Between the carriage of a level axis and an upright air cylinder, this piece lets a trainee tilt the cylinder at least 25° each way and clamp it. From the pivot axis, the carriage's flat face, 68 x 26 mm, has an M4 thread 29 mm to each side on a level line and a 5 mm pin that stands out 4.5 mm; the cylinder's flat back, 44 mm wide, has four M4 threads 17.5 mm to each side and 24 mm above and below. The cylinder's axis runs 8 mm in front of its back and can push with 153 N; 50 pieces a year.

The carriage's screws must be reached beside the cylinder, which ends 22 mm from the pivot, so they pass through curved slots at 29 mm radius. At 28° of tilt a 7 mm screw head comes within 0.1 mm of the cylinder's side. The slots therefore sweep 56° and no more.

The disc is milled from 6061-T6 plate, 84 mm across and 5 mm thick, then anodised. A 5.1 mm hole runs on the carriage's pin, which takes the thrust in shear, so the clamping screws need not hold it by friction. The cylinder's four screws are countersunk from the carriage's side, and both faces seat flat.

The thrust acts 13 mm from the carriage: 153 x 13 = 2 N m, or about 7 MPa across the slots.

The model, in build123d:

```python
"""Lift flange. Lies with x along the carriage's level axis and y upward; the cylinder seats on top."""

from build123d import *

Z = Vector(0, 0, 1)
CUT = Mode.SUBTRACT
CLEAR = {3: 3.4, 4: 4.5, 5: 5.5, 6: 6.6, 10: 11}
SUNK_HEAD = 2.24  # ISO 10642 head, in diameters
LEAD_IN = 0.5
DISC_D = 84
DISC_T = 5
DISC_SLOT_R = 29
DISC_SLOT_SWEEP = 56
PIVOT_D = 5
LIFT_SCREWS = [(a, b) for a in (-17.5, 17.5) for b in (-24, 24)]


def seat(at, up=Z, x=None):
    """A place whose z axis points along up."""
    return Location(Plane(origin=at, x_dir=x, z_dir=up))


def rod(at, way, d, length, mode=Mode.ADD):
    with Locations(seat(at, way)):
        Cylinder(d / 2, length, align=(Align.CENTER, Align.CENTER, Align.MIN), mode=mode)


def drill(points, way, d, depth):
    with Locations(*[seat(p, way) for p in points]):
        Cylinder(d / 2, depth, align=(Align.CENTER, Align.CENTER, Align.MIN), mode=CUT)


def countersink(points, way, m, depth):
    drill(points, way, CLEAR[m], depth)
    r = SUNK_HEAD * m / 2
    with Locations(*[seat(p, way) for p in points]):
        Cone(r, m / 2, r - m / 2, align=(Align.CENTER, Align.CENTER, Align.MIN), mode=CUT)


def lead_in(points, way, d, size=LEAD_IN):
    with Locations(*[seat(p, way) for p in points]):
        Cone(d / 2 + size, d / 2, size, align=(Align.CENTER, Align.CENTER, Align.MIN), mode=CUT)


def curved_slots(r, sweep, width, middles):
    with BuildSketch() as sketch:
        for middle in middles:
            SlotArc(Edge.make_circle(r, start_angle=middle - sweep / 2, end_angle=middle + sweep / 2), width)
    return sketch.sketch


def along_z(sketch, zs, mode=Mode.ADD):
    extrude(Plane.XY.offset(zs[0]) * sketch, amount=zs[1] - zs[0], dir=Z, mode=mode)


with BuildPart() as flange:
    rod((0, 0, 0), Z, DISC_D, DISC_T)
    along_z(curved_slots(DISC_SLOT_R, DISC_SLOT_SWEEP, CLEAR[4], (0, 180)), (0, DISC_T), CUT)
    drill([(0, 0, 0)], Z, PIVOT_D + 0.1, DISC_T)
    lead_in([(0, 0, 0)], Z, PIVOT_D + 0.1)
    countersink([(*p, 0) for p in LIFT_SCREWS], Z, 4, DISC_T)

result = flange.part
```
